This steering arm houses the springs of its saver and turns on a hub within them. Datum: the arm's front face on the shaft axis; distances forward.

- Link: a ball stud cuts its thread in a 1.6 mm hole, 8.5 mm from the axis; 24 N often, 80 N in a crash.
- Chassis: 6.6 mm from the axis.
- Hub: radius 3.5 to 4.5 forward, then a 4.57 mm journal to 5.5. Its lug, on the link's side, ends at 2.3. From there on it has notches down to radius 2.4: ±48° on the link's side, ±70° opposite.
- Travel on the hub: ±30°.
- Springs: from -0.8 to 5.5, outer radius 4.61, spreading to 5.25. Their 36° gap faces the link, and the arm must fill its front half.
- Rear cap: 11.3 × 0.9, front face at -0.9, welded on.
- A 1.3 mm hex key must reach a screw on the axis.
- 1,500 a year.

Arm and spring housing are one moulding in glass-filled nylon, so no joint lies between the link and the springs. The nylon also takes the stud's thread and the cap's weld.

The cup's 6.1 mm radius clears the chassis by 0.5 mm. A 0.7 mm wall leaves a radius of about 5.4 mm inside the round part for the spreading springs. Two flats and a round ridge shape its link side, and the lug reaches into the ridge.

The lug spans ±18° and meets the hub's notch after 30°. A stud of ±40° opposite does the same, so the stop's load is shared. The lug is cored, or the cup's end would sink over it.

The arm is 1.2 mm thick, with a boss that makes 1.7 mm at the link's hole. Where it leaves the cup it is 7.1 mm wide, and 80 N bends it by about 19 MPa.

The front bearing is milled to 4.6 mm after moulding. A 2.3 mm hole in the end admits the key.

The model, in FreeCAD:

```python
"""Saver arm. The arm with its cup. The origin is on the arm's front face."""

import math
import FreeCAD as App
import Part
from FreeCAD import Vector

LEAD_IN = 0.1
SAVER_R, SAVER_FLAT, SAVER_SLOPE, RIDGE_R, SHOULDER_R = 6.1, 5.5, 33, 2.5, 2.5
ARM_AT, ARM_T, ARM_REACH, ARM_TIP_R = 8.7, 1.2, 8.5, 1.9
LINK_HOLE, LINK_BOSS_R, LINK_BOSS_H = 1.6, 1.7, 0.5
CUP_AT = ARM_AT + ARM_T
CUP_H, CUP_EDGE, CUP_ROOT, CUP_HOLE, CUP_HOLE_EDGE = 6.4, 0.55, 0.4, 2.3, 0.3
CUP_WALL, CUP_END, DRAFT, ROOT_R = 0.7, 0.8, 0.5, 0.2
CAP_D = 11.3
CAP_SEAT = 0.3
SAVER_PLAY = 0.1  # at each end of hub and springs, and round the lugs
FRONT_BORE = 4.6
FRONT_BORE_L = 1
HUB_R = 3.5
LUG_ANGLE = 18
LUG_H = 3.1
LUG_GAP = 0.15
LUG_EDGE = 0.25
LUG_CORE, LUG_CORE_R = 1, 4.4  # the arm's lug is cored, so that the cup's end doesn't sink over it
STUD_ANGLE = 40
STOP_IN_R = 2.5
SPRING_AT = ARM_AT + CAP_SEAT + SAVER_PLAY


def polar(r, angle):
    return Vector(r * math.cos(math.radians(angle)), r * math.sin(math.radians(angle)), 0)


def arc(centre, r, start, end):
    return Part.Arc(*[centre + polar(r, a) for a in (start, (start + end) / 2, end)]).toShape()


def edges_at(part, z):
    return [e for e in part.Edges if abs(e.CenterOfMass.z - z) < 1e-3 and all(abs(v.Z - z) < 1e-3 for v in e.Vertexes)]


def circle_at(part, z, d):
    return [e for e in edges_at(part, z) if isinstance(e.Curve, Part.Circle) and abs(e.Curve.Radius - d / 2) < 1e-4]


def sector(inner, outer, middle, half, z):
    """Part of a ring, `half` degrees to each side of the direction `middle`."""
    inside, outside = [arc(Vector(0, 0, z), r, middle - half, middle + half) for r in (inner, outer)]
    first = Part.makeLine(inside.Vertexes[0].Point, outside.Vertexes[0].Point)
    last = Part.makeLine(inside.Vertexes[-1].Point, outside.Vertexes[-1].Point)
    return Part.Face(Part.Wire([inside, last, outside, first]))


def cup_outline(inset=0, z=0):
    """A circle with a roof of two flats and a round ridge on the arm's side."""
    up = Vector(0, 0, z)
    flat = 90 - SAVER_SLOPE  # direction that the right flat faces
    turn = flat - math.degrees(math.acos((SAVER_FLAT - SHOULDER_R) / (SAVER_R - SHOULDER_R)))
    peak = Vector(0, (SAVER_FLAT - RIDGE_R) / math.cos(math.radians(SAVER_SLOPE)), z)
    round_side = arc(up, SAVER_R - inset, 180 - turn, 360 + turn)
    right = arc(up + polar(SAVER_R - SHOULDER_R, turn), SHOULDER_R - inset, turn, flat)
    ridge = arc(peak, RIDGE_R - inset, flat, 180 - flat)
    left = arc(up + polar(SAVER_R - SHOULDER_R, 180 - turn), SHOULDER_R - inset, 180 - flat, 180 - turn)
    right_flat = Part.makeLine(right.Vertexes[-1].Point, ridge.Vertexes[0].Point)
    left_flat = Part.makeLine(ridge.Vertexes[-1].Point, left.Vertexes[0].Point)
    return Part.Wire([round_side, right, right_flat, ridge, left_flat, left])


def drafted_cup(inset, bottom, top):
    narrowing = (top - bottom) * math.tan(math.radians(DRAFT))
    return Part.makeLoft([cup_outline(inset, bottom), cup_outline(inset + narrowing, top)], True, True)


def arm_outline(z):
    lean = math.degrees(math.asin((SAVER_R - ARM_TIP_R) / ARM_REACH))
    root = arc(Vector(0, 0, z), SAVER_R, 180 - lean, 360 + lean)
    tip = arc(Vector(0, ARM_REACH, z), ARM_TIP_R, lean, 180 - lean)
    right = Part.makeLine(root.Vertexes[-1].Point, tip.Vertexes[0].Point)
    left = Part.makeLine(tip.Vertexes[-1].Point, root.Vertexes[0].Point)
    return Part.Face(Part.Wire([root, right, tip, left]))


mouth, end, stops = CAP_SEAT - ARM_T, CUP_H - CUP_END, SPRING_AT + LUG_H + LUG_GAP - CUP_AT

# the lug stands in the springs' gap and reaches into the ridge
lug = sector(STOP_IN_R, SAVER_R, 90, LUG_ANGLE, stops).extrude(Vector(0, 0, end - stops))
lug = lug.makeChamfer(LUG_EDGE, [e for e in edges_at(lug, stops) if isinstance(e.Curve, Part.Line)])
lug = lug.common(Part.Face(cup_outline(CUP_WALL / 2)).extrude(Vector(0, 0, CUP_H)))

arm = Part.makeCylinder(ARM_REACH + 2 * ARM_TIP_R, ARM_T, Vector(0, 0, -ARM_T))
arm = arm.fuse(drafted_cup(0, 0, CUP_H)).removeSplitter()
arm = arm.makeFillet(CUP_ROOT, [e for e in edges_at(arm, 0) if e.Vertexes[0].Point.Length < ARM_REACH])
arm = arm.makeChamfer(CUP_EDGE, edges_at(arm, CUP_H))
arm = arm.common(arm_outline(-CUP_H).extrude(Vector(0, 0, 3 * CUP_H)))

boss_h = ARM_T + LINK_BOSS_H
arm = arm.fuse(Part.makeCylinder(LINK_BOSS_R, boss_h, Vector(0, ARM_REACH, -boss_h)))
arm = arm.cut(Part.makeCylinder(LINK_HOLE / 2, 2 * ARM_T, Vector(0, ARM_REACH, -2 * ARM_T)))
arm = arm.cut(Part.makeCone(LINK_HOLE / 2, LINK_HOLE / 2 + LEAD_IN, LEAD_IN, Vector(0, ARM_REACH, -LEAD_IN)))

cavity = drafted_cup(CUP_WALL, mouth, end)
cavity = cavity.makeFillet(ROOT_R, edges_at(cavity, end))
arm = arm.cut(cavity)
arm = arm.cut(Part.makeCylinder(CAP_D / 2, CAP_SEAT, Vector(0, 0, mouth - CAP_SEAT)))  # the cap's seat

arm = arm.fuse(lug)
core_mouth_r = LUG_CORE / 2 + (end - stops) * math.tan(math.radians(DRAFT))
arm = arm.cut(Part.makeCone(core_mouth_r, LUG_CORE / 2, end - stops, Vector(0, LUG_CORE_R, stops)))

# the stud
arm = arm.fuse(sector(STOP_IN_R, HUB_R - SAVER_PLAY, 270, STUD_ANGLE, stops).extrude(Vector(0, 0, end - stops)))

# the front bearing
bearing_at = Vector(0, 0, end - FRONT_BORE_L)
arm = arm.fuse(Part.makeCylinder(HUB_R - SAVER_PLAY, FRONT_BORE_L, bearing_at))
arm = arm.cut(Part.makeCylinder(FRONT_BORE / 2, FRONT_BORE_L, bearing_at))
arm = arm.cut(Part.makeCone(FRONT_BORE / 2 + LEAD_IN, FRONT_BORE / 2, LEAD_IN, bearing_at))

arm = arm.cut(Part.makeCylinder(CUP_HOLE / 2, 2 * CUP_H))  # for the key to the screw
arm = arm.removeSplitter()
arm = arm.makeFillet(CUP_HOLE_EDGE, circle_at(arm, CUP_H, CUP_HOLE))

result = arm
Part.show(result)
```
